This screw pulls a centrifuge rotor down onto its drive shaft and must stay in the rotor when undone. Taking the rotor's clamping face as zero, the shaft's end lies 7 mm below it, tapped M8 × 1.25 and 12 mm deep, and is reached through a 10 mm hole; a disc spring of 20 × 10.2 mm lies in a nest just under the face, pressed to 1.25 mm; above, the bore is at least 23.5 mm across, up to a retaining ring whose underside is at 12 mm and whose lugs leave a 17.8 mm opening. A 6 mm hexagon key tightens it from above to 7.5 N m, at most 10, and it meets detergent, ethanol and 121 °C steam; 300 are needed a year.

The ring sets the lengths. A 23 mm flange, 2.5 mm thick, can rise 12 − 2.5 = 9.5 mm, so the thread reaches 9 mm into the shaft and comes free with 0.5 mm to spare. The 16 mm head passes through the ring, clear of its lugs, and holds a hexagon socket 6.1 mm across and 4.5 mm deep, with a countersunk mouth to guide the key.

Under the flange, a 9.8 mm spigot, 0.8 mm long, centres the spring. Below it the shank narrows to a rounded 6 mm neck. At 10 N m, with friction at 0.1, the pull is about 5.9 kN, or 5,900 / 28.3 = 210 MPa in the neck. The thread's share of the torque, about 3.6 N m, also twists the neck, with 3,600 / 42.4 = 85 MPa. Together they come to √(210² + 3 × 85²) = 256 MPa, about half of the 500 MPa or more at which the tempered steel yields.

The screw is turned from 420 stainless steel, and the socket is broached before hardening. Tempering at 700 °C leaves it tough and clear of the range in which this steel rusts easily. It is then passivated and blackened.

The model, in OpenSCAD:

```openscad
// Tie-down screw.

$fn = 96;

EDGE_R = 0.5;  // on edges that are only broken
WEB_Z = 60.5;  // the clamping face, above the rotor's foot; the model's own zero lies on this face
SHAFT_END_Z = 53.5;  // the shaft's tapped end, above the same foot
THREAD_LEAD_IN = 1;
SCREW_D = 8;
SCREW_REACH = 9;
SCREW_NECK_D = 6;
SCREW_NECK_R = 0.8;
SCREW_NECK_ANGLE = 30;
DISC_BORE_D = 10.2;
// centres the spring
SPIGOT_D = DISC_BORE_D - 0.4;
SPIGOT_H = 0.8;
SPIGOT_R = 0.3;
FLANGE_D = 23;
FLANGE_T = 2.5;
HEAD_D = 16;
HEAD_H = 9;
// socket to ISO 4762 for a 6 mm hexagon key
KEY_AF = 6.1;
KEY_DEPTH = 4.5;
KEY_HOLE_DEPTH = 5.5;
KEY_MOUTH_D = 7.5;
SCREW_NECK_L = WEB_Z - SHAFT_END_Z;
SCREW_L = SCREW_NECK_L + SCREW_REACH;

// corners of the half section: [r, z] or [r, z, fillet radius]
SHANK = [
    [0, -SCREW_L],
    [SCREW_D / 2 - THREAD_LEAD_IN, -SCREW_L],
    [SCREW_D / 2, THREAD_LEAD_IN - SCREW_L]
];
UNDERCUT = [
    [SCREW_D / 2, -SCREW_NECK_L],
    [SCREW_NECK_D / 2, (SCREW_D - SCREW_NECK_D) / 2 / tan(SCREW_NECK_ANGLE) - SCREW_NECK_L, SCREW_NECK_R],
    [SCREW_NECK_D / 2, (SCREW_NECK_D - SPIGOT_D) / 2 - SPIGOT_H, SCREW_NECK_R]
];
FLANGE = [
    [SPIGOT_D / 2, -SPIGOT_H],
    [SPIGOT_D / 2, 0, SPIGOT_R],
    [FLANGE_D / 2, 0, SPIGOT_R]
];
HEAD = [
    [FLANGE_D / 2, FLANGE_T, EDGE_R],
    [HEAD_D / 2, FLANGE_T, EDGE_R],
    [HEAD_D / 2, HEAD_H, EDGE_R],
    [0, HEAD_H]
];

ARC_STEPS = 12;
eps = 0.01;

function xy(p) = [p[0], p[1]];
function unit(v) = v / norm(v);

// The arc of radius r that rounds corner c between its neighbours p and q.
function arc(p, c, q, r) =
    let (
        u = unit(p - c),
        v = unit(q - c),
        half = acos(u * v) / 2,
        centre = c + unit(u + v) * r / sin(half),
        start = c + u * r / tan(half) - centre,
        from = atan2(start[1], start[0]),
        sweep = -sign(cross(u, v)) * (180 - 2 * half)
    )
    [for (i = [0 : ARC_STEPS])
        let (a = from + sweep * i / ARC_STEPS)
        centre + r * [cos(a), sin(a)]];

// A closed outline, with its corners rounded.
module half_section(corners) {
    n = len(corners);
    polygon([for (i = [0 : n - 1])
        let (c = corners[i])
        each len(c) == 3
            ? arc(xy(corners[(i + n - 1) % n]), xy(c), xy(corners[(i + 1) % n]), c[2])
            : [c]]);
}

module key_socket() {
    // turned by half a facet, so that the bore's corners stay off the hexagon's flats
    rotate([0, 0, 180 / $fn]) {
        translate([0, 0, -KEY_HOLE_DEPTH])
            cylinder(d = KEY_AF, h = KEY_HOLE_DEPTH + eps);
        translate([0, 0, -KEY_MOUTH_D / 2])
            cylinder(r1 = 0, r2 = KEY_MOUTH_D / 2 + eps, h = KEY_MOUTH_D / 2 + eps);
    }
    translate([0, 0, -KEY_DEPTH])
        cylinder(r = KEY_AF / 2 / cos(30), h = KEY_DEPTH + eps, $fn = 6);
}

difference() {
    rotate_extrude()
        half_section(concat(SHANK, UNDERCUT, FLANGE, HEAD));
    translate([0, 0, HEAD_H])
        key_socket();
}
```
